- Joins a prosthetic knee to the socket above. It carries a 100 kg wearer and 50 Nm of twist.
- Datum: the axis of a 19.5 mm bore through an aluminium dome, and the ceiling of the pocket under it. The dome's top is 8.2 mm up, and the bore's lower mouth is chamfered 0.5 mm.
- Socket adapter: needs four faces, 16 mm across at 19.5 mm up, leaning inward 15° going down. Its screws pull upward.
- Pocket: 25 mm wide, straight-sided in front, half-round behind, ending 11.75 mm behind the axis. 5 mm of depth is free, and 7 mm under two M3 threads in its ceiling, 7.6 mm ahead of the axis and 9.5 mm to each side.
- Two brake horns, 10.7 mm ahead and from 1.9 mm down, take 5.7 kN forward.
- A wedge 9 mm wide slides fore and aft below. Its top is 3.7 mm down at the axis and rises 15° forward. It pushes up with 5.9 kN.
- A 2.5 mm stem, 2.5 mm ahead, pushes up with 225 N at 2.3 mm down.
- Sweat. 2,000 a year.

The adapter pulls upward, so the pyramid goes in from below and its base takes that pull on about 115 mm² of shoulder. No thread carries the wearer. Set-screw points and the wedge both press hard on it, which calls for 42CrMo4: turned from heat-treated bar, milled and nickel plated.

The shank is 19.53 mm, pressed 0.03 mm tight over 6.8 mm of its 7.5 mm length. The base is 4 mm thick and 22.4 by 24.9 mm, round behind and square in front, so its straight sides key it against twist. Its front edge meets the horns. Two 3.4 mm holes in the front corners take M3 screws that only hold it in the pocket.

The four faces end in a 3 mm root radius, at a waist 11.9 mm square. Under the base a 9.1 mm groove at 15° guides the wedge and thins the front edge to about 0.85 mm. A level 4 mm spot in it receives the stem.

The model, in build123d:

```python
"""Pyramid. Origin on its shoulder."""

import math
from build123d import *

HEIGHT = 198
KNEE = (15, 155)
BRAKE_PIVOT = (-30, 6)  # from the knee axis
RUNNING = 0.06
NOSE_R, FACE_LEAN = 12, 22
LOAD_AT = (-17.5, 0)
STEM_SPOT_D = 4
STEM_SPOT_Z = 21.2
SERVICE_Z = 22.2
SERVICE_DIP = 15
SERVICE_SUNK = 0.4
SERVICE_THREAD = 8.6
SERVICE_NECK, SERVICE_BUTTON = (3, 1.4), (4.4, 2)  # diameter and length of each
WEDGE_WIDTH = 9
WEDGE_TOP = 3.2
WEDGE_PLAY = 0.1
PYRAMID_D, PYRAMID_HEIGHT, PYRAMID_EDGE = 19.2, 12, 0.8
PYRAMID_TOP, PYRAMID_ANGLE, PYRAMID_FACE, PYRAMID_ROOT_R = 16, 15, 10.5, 3
PYRAMID_BORE = 19.5
PYRAMID_TIGHT = 0.03
BASE_HALF, BASE_FRONT, BASE_BACK, BASE_R, BASE_Z = 12.5, 10.75, 11.75, 1, (19.5, 23.5)  # the base is round behind and square in front, where its sides key it against the leg's twist
BASE_EDGE = 0.5  # the chamfer along its sides and back, and the radius in the pocket's corner
BASE_SCREW_CLEAR = 3.4
BASE_SCREW_AT = (-7.6, 9.5)
BOTTOM = (Align.CENTER, Align.CENTER, Align.MIN)
TOP = (Align.CENTER, Align.CENTER, Align.MAX)


def tan(degrees):
    return math.tan(math.radians(degrees))


def polar(centre, radius, angle):
    return centre[0] + radius * math.cos(math.radians(angle)), centre[1] + radius * math.sin(math.radians(angle))


def belt(circles, grow=0):
    """Start, middle and end of each arc of a belt laid anticlockwise round circles (x, y, radius); a negative radius is hollow."""
    circles = [(x, y, r + grow) for x, y, r in circles]
    ways = [math.degrees(math.atan2(b[1] - a[1], b[0] - a[0]) - math.asin((b[2] - a[2]) / math.dist(a[:2], b[:2]))) for a, b in zip(circles, circles[1:] + circles[:1])]
    arcs = []
    for circle, come, go in zip(circles, ways[-1:] + ways[:-1], ways):
        turn = (go - come) % 360 if circle[2] >= 0 else -((come - go) % 360)
        arcs.append([polar(circle, circle[2], come - 90 + turn * share) for share in (0, 0.5, 1)])
    return arcs


def outline(circles, grow=0):
    """The face inside such a belt."""
    arcs, edges = belt(circles, grow), []
    for arc, following in zip(arcs, arcs[1:] + arcs[:1]):
        if math.dist(arc[0], arc[2]) > 1e-6:
            edges.append(Edge.make_three_point_arc(*arc))
        edges.append(Edge.make_line(arc[2], following[0]))
    return Face(Wire(edges))


def pointing(at, angle, y=0):
    """A place in the side view, with its z at an angle up from straight back."""
    x, z = polar((0, 0), 1, angle)
    return Plane((at[0], y, at[1]), x_dir=(0, -1, 0), z_dir=(x, 0, z)).location


def face_point(z):
    """The point, at a height over the knee axis, of the slanted front face of the part with the dome; the wedge's screw enters there."""
    x0, z0 = polar(BRAKE_PIVOT, NOSE_R, 180 - FACE_LEAN)
    return x0 + (z - z0) * tan(FACE_LEAN), z


SIDES = (-1, 1)
TUBE_LINE = -KNEE[0]
PYRAMID_RISE, BASE_THICK = HEIGHT - KNEE[1] - BASE_Z[1], BASE_Z[1] - BASE_Z[0]
PYRAMID_SHANK = PYRAMID_RISE - PYRAMID_HEIGHT
BASE_SCREWS = [(BASE_SCREW_AT[0], side * BASE_SCREW_AT[1]) for side in SIDES]
SERVICE_LENGTH = SERVICE_THREAD + SERVICE_NECK[1] + SERVICE_BUTTON[1]
SERVICE = pointing(face_point(SERVICE_Z), 180 - SERVICE_DIP)
SERVICE_SCREW = SERVICE * Pos(Z=-SERVICE_SUNK)
WEDGE = SERVICE_SCREW * Pos(Z=-SERVICE_LENGTH)
PYRAMID = Pos(TUBE_LINE, 0, BASE_Z[1])
WEDGE_GROOVE = PYRAMID.inverse() * WEDGE * Pos(Y=WEDGE_TOP) * Rot(X=90)  # on the pyramid, with its z out of the groove's floor
PYRAMID_FACES = [Plane(Rot(Z=turn) * Pos(PYRAMID_TOP / 2, 0, PYRAMID_RISE) * Rot(90, 0, -PYRAMID_ANGLE)) for turn in range(0, 360, 90)]  # x out of each face, y up it
BASE_OUTLINE = [(BASE_R - BASE_FRONT, BASE_R - BASE_HALF, BASE_R), (BASE_BACK - BASE_HALF, 0, BASE_HALF), (BASE_R - BASE_FRONT, BASE_HALF - BASE_R, BASE_R)]

with BuildPart() as pyramid:
    with BuildSketch():
        with Locations((BASE_BACK - RUNNING / 2, 0)):
            SlotOverall(4 * BASE_HALF, 2 * BASE_HALF - RUNNING, align=(Align.MAX, Align.CENTER))
    extrude(amount=-BASE_THICK)
    chamfer(pyramid.faces().sort_by(Axis.Z)[-1].edges(), BASE_EDGE)
    with BuildSketch():
        add(outline(BASE_OUTLINE, -RUNNING / 2))
        with Locations(*BASE_SCREWS):
            Circle(BASE_SCREW_CLEAR / 2, mode=Mode.SUBTRACT)
    extrude(amount=-BASE_THICK, mode=Mode.INTERSECT)
    Cylinder((PYRAMID_BORE + PYRAMID_TIGHT) / 2, PYRAMID_SHANK, align=BOTTOM)
    chamfer(pyramid.faces().sort_by(Axis.Z)[-1].edges(), (PYRAMID_BORE + PYRAMID_TIGHT - PYRAMID_D) / 2)
    Cylinder(PYRAMID_D / 2, PYRAMID_RISE, align=BOTTOM)
    fillet(pyramid.faces().sort_by(Axis.Z)[-1].edges(), PYRAMID_EDGE)
    with Locations(WEDGE_GROOVE):
        Box(WEDGE_WIDTH + WEDGE_PLAY, 4 * BASE_HALF, 2 * BASE_THICK, align=BOTTOM, mode=Mode.SUBTRACT)
    with Locations(PYRAMID.inverse() * Pos(*LOAD_AT, STEM_SPOT_Z)):
        Cylinder(STEM_SPOT_D / 2, BASE_THICK, align=TOP, mode=Mode.SUBTRACT)
    for face in PYRAMID_FACES:
        with BuildSketch(face):
            with Locations((0, -PYRAMID_FACE)):
                RectangleRounded(PYRAMID_D, PYRAMID_D, PYRAMID_ROOT_R, align=Align.MIN)
        extrude(amount=PYRAMID_D, both=True, mode=Mode.SUBTRACT)

result = pyramid.part
```
